A robot vacuum's battery must not rattle in its bay. The pack is 135 mm long, 38 wide and 38 high, with long edges rounded to 8 mm, and weighs 400 g; it touches the bay's roof. Below it, the removable bottom cover leaves a gap of 1.3 mm, give or take the tolerances of pack and mouldings. Two of these parts fill that gap, 48 mm to either side of the pack's middle, and must push up with more than the pack's weight, 4 N together. They should stay on the cover when it comes off for a new battery. That makes 600,000 a year.

A moulded rib would either miss the pack or crush it, since the sleeve's size varies. Foam takes up the difference: 1.8 mm thick in a 1.3 mm gap, it is squeezed by 0.5 mm, a little over a quarter, and still touches if the gap grows by some tenths.

Each pad is 22 x 28 mm, with the longer side across the pack, so it covers the whole 22 mm flat between the rounded edges. That flat gives about 480 mm² a pad. To carry 4 N the two need only 4 kPa, which soft foam gives at this squeeze.

Self-adhesive sheet, cut on a steel-rule die, needs no mould and sticks to the cover. The corners have a radius of 2 mm.

The model, in OpenSCAD:

```openscad
// Battery pad.

$fn = 96;

module oblong(w, h, r) {
    offset(r) square([w - 2 * r, h - 2 * r], center = true);
}

linear_extrude(1.8) oblong(22, 28, 2);
```
